The shaft of this drone motor joins the rotor's bell to its bearings and holds the propeller. It turns at 30,000 rpm with 0.19 N m, carries 17 N of lift, and gets bent when blades strike the ground, so make it as strong as the room allows.

Datum: the propeller's seat on top of the bell. Above it come a hub up to 7 mm thick with a 5.1 mm bore and an M5 lock nut 5.9 mm high. Below it the bell has a 6.00 mm bore, 4.0 mm deep, which must be fixed to the shaft for good.

Two bearings of 4 mm bore and 4 mm width lie with their upper faces at 4.9 and 13.0 mm depth. The bell has to lift out of them by hand. At 17.8 mm depth an M2.5 screw and washer close the lower end. In the 0.8 mm between the washer and the lower bearing sits a rubber damper ring, 4 x 1 mm, whose squeeze preloads both bearings. 4,000 a year.

The bearings' 4 mm bore sets the weakest section, so strength has to come from the steel. Stainless 420 is turned, hardened, tempered to about 34 HRC and ground. The journal, 3.99 mm with a 2.05 mm bore, has a section modulus of 5.8 mm³; at some 860 MPa it bends at 5 N m.

The journal slides in the bearings by 0.01 mm, so the bell comes off by hand. A 5 mm shoulder rests on the upper bearing's inner ring. The bell's seat is 6.03 mm for a press fit in 6.00, with a collar 7.2 mm across below it as the stop.

Above the seat the shaft stands 13.5 mm. A 7 mm hub and the nut take 12.9, so the nut's locking insert is fully engaged. The top 9 mm are threaded M5. The bore saves weight, and it is also the tapping size for the M2.5 thread, 6 mm deep, at the lower end.

The part in CadQuery (millimetres):

```python
"""Motor shaft, upright. z = 0 is the underside of the motor's foot; the propeller's seat, the brief's datum, lies at z = BELL_TOP."""

import cadquery as cq

STATOR_H = 8
STATOR_Z = 5.6
BELL_TOP = 18.5
BELL_HUB_Z = 14.5
BEARING_BORE = 4
BEARING_W = 4
JOURNAL_D = BEARING_BORE - 0.01  # a slip fit: the damper ring preloads the bearings, and the bell lifts off by hand
BEARING_Z = (1.5, STATOR_Z + STATOR_H - BEARING_W)
SHAFT_Z, SHAFT_TOP, SHAFT_HOLLOW = 0.7, 32, 2.05
PROP_SHAFT_D = 5
BELL_SEAT_D = 6
BELL_PRESS = 0.03
COLLAR_D, COLLAR_T, SHAFT_TAP_D, SHAFT_TAP_L = 7.2, 0.6, 2.5, 6
LEAD_IN = 0.3


def turned(profile):
    """A solid of revolution about z from (radius, z) points."""
    return cq.Workplane("XZ").polyline(profile).close().revolve(360, (0, 0), (0, 1))


journal, seat, prop, shoulder = JOURNAL_D / 2, (BELL_SEAT_D + BELL_PRESS) / 2, PROP_SHAFT_D / 2, BEARING_Z[1] + BEARING_W

result = turned([
    (SHAFT_TAP_D / 2, SHAFT_Z),
    (journal - LEAD_IN, SHAFT_Z),
    (journal, SHAFT_Z + LEAD_IN),
    (journal, shoulder),
    (prop, shoulder),
    (prop, BELL_HUB_Z - COLLAR_T),
    (COLLAR_D / 2, BELL_HUB_Z - COLLAR_T),
    (COLLAR_D / 2, BELL_HUB_Z),
    (seat, BELL_HUB_Z),
    (seat, BELL_TOP - 0.1 - LEAD_IN),
    (seat - LEAD_IN, BELL_TOP - 0.1),
    (prop, BELL_TOP - 0.1),
    (prop, SHAFT_TOP - 0.5),
    (prop - 0.5, SHAFT_TOP),
    (SHAFT_HOLLOW / 2, SHAFT_TOP),
    (SHAFT_HOLLOW / 2, SHAFT_Z + SHAFT_TAP_L),
    (SHAFT_TAP_D / 2, SHAFT_Z + SHAFT_TAP_L),
])
```
